This is the tube of a hydraulic cylinder that moves a demolition robot's arm. Two are fitted per machine, 300 a year.

The piston has a 63 mm bore, is 38 mm long and travels 345 mm. At the foot a plug with a 13 mm spigot is welded on and must hold full pressure. At the mouth a gland goes in 42 mm. It screws into the last 16 mm with an M66 × 1.5 thread. Its O-ring lies 25 to 30.5 mm from the mouth and must pass that thread unhurt.

Weld-on hose elbows with 11 mm noses stand at both ends of the stroke, 27° to either side of the line facing away from a guard. The guard's web lies 40 mm from the axis. It is screwed to two blocks, 20 mm thick, that are welded to the barrel with their middle 70 mm from the mouth. Pressure is limited to 210 bar. Mineral oil, -20 to 40 °C outside.

The lengths add up: 13 + 38 + 345 + 42 = 438 mm. The barrel is S355 cylinder tube, because elbows and foot are welded to it. It is faced, threaded and ported, and honed once the elbows and the guard's blocks are on, since their welds shrink the bore.

A 5 mm wall gives 21 × 68 / 10 = 143 MPa of hoop stress at 210 bar. The outside is then 73 mm, which leaves 3.5 mm under the guard.

The thread is 3 mm larger than the bore, which puts its crests at 64.4 mm. The O-ring, 3 mm thick in a groove of 58.3 mm, measures 64.3 mm, so it only just passes and may brush them: the crests are deburred, the ring is greased, and the gland is held central as it goes in. Behind the thread a short cone leads the ring down into the honed bore, where it seals.

The ports are 11 mm holes, 19 mm from the foot and 44 mm from the mouth, so that oil enters close to each end of the stroke. At the foot the edge is bevelled 4 mm deep, half of a groove for the closing weld. The plug's spigot backs that weld from inside.

The part in CadQuery (millimetres):

```python
"""Arm barrel."""

import cadquery as cq

CYLINDERS = {"Reach": (70, 315, 552), "Lift": (75, 142, 628), "Arm": (63, 345, 540), "Leg": (63, 195, 373)}
BARREL_WALL = 5
END_SPIGOT = 13
WELD_VEE = (4, 2.5)  # depth and half width of the groove for the barrel's closing weld, which the spigot backs
PISTON_L = 38
GLAND_IN = 42
GLAND_THREAD = 16
PORT_D = 11
PORT_TURNS = {"Reach": (-90, 15), "Lift": (-10, 10), "Arm": (27, -27), "Leg": (-30, 65)}  # round the barrel, to where there is room
THREAD_OVER = 3
CORE_OVER, LEAD_IN = 1.4, 2.3  # that thread runs out in its core, and a cone leads the seals into the bore


def barrel_length(kind):
    return END_SPIGOT + PISTON_L + CYLINDERS[kind][1] + GLAND_IN


def ports(kind):
    """Along the barrel and round it."""
    return list(zip((END_SPIGOT + 6, barrel_length(kind) - GLAND_IN - 2), PORT_TURNS[kind]))


kind = "Arm"

bore, length = CYLINDERS[kind][0], barrel_length(kind)
r = bore / 2 + BARREL_WALL
thread = (bore + THREAD_OVER) / 2
core, run_out = (bore + CORE_OVER) / 2, length - GLAND_THREAD - LEAD_IN

tube = (
    cq.Workplane("XZ")
    .polyline([
        (bore / 2, 0),
        (r - WELD_VEE[0], 0),
        (r, WELD_VEE[1]),
        (r, length),
        (thread, length),
        (thread, length - GLAND_THREAD),
        (core, length - GLAND_THREAD),
        (core, run_out),
        (bore / 2, run_out - LEAD_IN),
    ])
    .close()
    .revolve(360, (0, 0), (0, 1))
)

for z, turn in ports(kind):
    port = (
        cq.Workplane("XZ")
        .workplane(offset=r)
        .center(0, z)
        .circle(PORT_D / 2)
        .extrude(-10)
        .rotate((0, 0, 0), (0, 0, 1), turn)
    )
    tube = tube.cut(port)

result = tube
```
